Part wanted: the lever by which a hydraulic cylinder closes a roller arm. Two equal levers, 42 mm apart, take the rod's eye between them. A head has two such arms, so 600 levers a year.

The arm's hub is a steel tube of 90 mm outside diameter, which turns with the arm on a fixed pin; its axis is the datum. The cylinder's pin, 30 mm, sits at (66, 94), 115 mm away. It goes in from one side only and is held there by a small plate, which needs an M8 thread 40 mm from the pin's axis, on the line toward the tube. The cylinder's barrel, 84 mm across, comes within 87 mm of the pin.

The cylinder pushes with 108 kN, half on each lever, up to square to the line between the axes. It does so at every stem, outdoors.

54 kN on a 115 mm arm is a bending job, worst where the lever leaves the tube. A teardrop fits it: 60 mm radius round the tube, 36 mm round the pin, joined by tangents. At the tube's edge it is 103 mm wide. In 15 mm plate that gives 54 kN × 70 mm / (15 × 103² / 6) = about 143 MPa, low enough in S355 for a load repeated all day.

At the pin the pressure is 54 kN / (30 × 15) = 120 MPa, and 21 mm of steel surrounds the hole. The 36 mm radius stays far from the barrel.

The large hole is 0.4 mm over the tube, so the lever slides on and can be welded all round. The M8 thread lies on the middle line, where bending is least.

The blank is laser-cut. The pin hole is reamed in line with the second lever and the thread tapped once the arm is welded.

CAD program (FreeCAD, mm):

```python
"""Arm lug."""

import math
import FreeCAD as App
import Part
from FreeCAD import Vector

WELD_GAP = 0.4  # on the diameter of a cut hole that takes a welded tube
PIN_D = 30
LUG_T = 15
LUG_R = 36
ROD_LOCK_REACH = 40
ARM_TUBE_D = 90
ARM_RING_R = 60
ARM_LEVER = (66, 94)


def sin(angle):
    return math.sin(math.radians(angle))


def cos(angle):
    return math.cos(math.radians(angle))


def polar(radius, angle, centre=(0, 0)):
    return centre[0] + radius * cos(angle), centre[1] + radius * sin(angle)


def closed(arcs):
    """The face inside a row of arcs (start, middle, end) that straight lines join."""
    edges = []
    for (a, m, b), (c, _, _) in zip(arcs, arcs[1:] + arcs[:1]):
        if (a - b).Length > 1e-6:
            edges.append(Part.Arc(a, m, b).toShape())
        if (b - c).Length > 1e-6:
            edges.append(Part.LineSegment(b, c).toShape())
    return Part.Face(Part.Wire(edges))


def lobes(*circles):
    """The outline drawn tight, anticlockwise, round circles (x, y, radius); one of negative radius hollows it."""
    normals = []
    for a, b in zip(circles, circles[1:] + circles[:1]):
        way = math.degrees(math.atan2(b[1] - a[1], b[0] - a[0]))
        normals.append(way - math.degrees(math.acos((a[2] - b[2]) / math.dist(a[:2], b[:2]))))
    arcs = []
    for k, (x, y, radius) in enumerate(circles):
        sweep = (normals[k] - normals[k - 1]) % 360 - (360 if radius < 0 else 0)
        arcs.append(tuple(Vector(*polar(radius, normals[k - 1] + sweep * f, (x, y)), 0) for f in (0, 0.5, 1)))
    return closed(arcs)


def plate(shape, thickness, holes=()):
    """A flat piece with round holes (x, y, diameter)."""
    piece = shape.extrude(Vector(0, 0, thickness))
    for x, y, diameter in holes:
        piece = piece.cut(Part.makeCylinder(diameter / 2, thickness + 2, Vector(x, y, -1)))
    return piece


lever = Vector(*ARM_LEVER, 0)
lock = lever - Vector(lever).normalize() * ROD_LOCK_REACH

result = plate(
    lobes((0, 0, ARM_RING_R), (*ARM_LEVER, LUG_R)),
    LUG_T,
    [(0, 0, ARM_TUBE_D + WELD_GAP), (*ARM_LEVER, PIN_D), (lock.x, lock.y, 8)],
)
Part.show(result)
```
